A breaker's handle lever is a U that straddles a steel frame and swings 38° on it. Design the pivot that joins them, one on each side; 4,000 a year.

Measure from the frame's outer face. The frame's cheek is 1.5 mm thick, with a 2.98 mm hole. The lever's cheek is 2 mm thick, has a 4.1 mm bore and runs 0.3 clear of the frame. It must stay free to turn, and must not come off. The breaker's case is 4.5 mm outside the frame's face. Inside the frame a coil spring passes the hole only 0.4 mm from the cheek, so a through pin from side to side is impossible.

The springs pull on the lever with an estimated 170 N, and a hand may add 100 N across that. Together this is about 200 N, or 100 N on each pivot. Greased, indoors.

Each pivot must be fixed from its own side and leave the lever free. A shouldered rivet does both. It is turned from mild steel, which is soft enough to upset, and thinly zinc plated.

The shoulder is 4 mm across and 2.6 long. As the rivet is set, the shoulder is drawn against the frame, so the blow can't pinch the lever. With 2 mm of lever and 0.3 of gap at the frame, another 0.3 remains under the head. The head, 6 mm across and 1 high, overlaps the bore by nearly 1 mm all round and ends 0.9 short of the case.

A 3 mm shank passes through the frame and is spread to 4.4 mm inside. The spread end is only 0.3 high, since the spring passes at 0.4.

The shank is weakest at the frame's face. There 100 N, acting 1.3 mm out, give 130 N·mm / 2.65 mm³ = 49 MPa, about a fifth of the steel's yield strength.

CAD program (CadQuery, mm):

```python
"""Lever rivet. The lever turns on its shoulder, which is drawn against the frame's cheek at z = 0 as its shank is upset inside."""

import cadquery as cq

SHEET = 1.5
PIN = 3
SHOULDER_D = 4
SHOULDER_L = 2.6
RIVET_HEAD = (6, 1)
RIVET_UPSET = (4.4, 0.3)
upset = True

(head, high), (spread, low) = RIVET_HEAD, RIVET_UPSET
end_d, end_l = (spread, low) if upset else (PIN, low * (spread / PIN)**2)

result = (
    cq.Workplane("XY")
    .circle(SHOULDER_D / 2).extrude(-SHOULDER_L)
    .union(cq.Workplane("XY", origin=(0, 0, -SHOULDER_L)).circle(head / 2).extrude(-high))
    .union(cq.Workplane("XY").circle(PIN / 2).extrude(SHEET))
    .union(cq.Workplane("XY", origin=(0, 0, SHEET)).circle(end_d / 2).extrude(end_l))
)
```
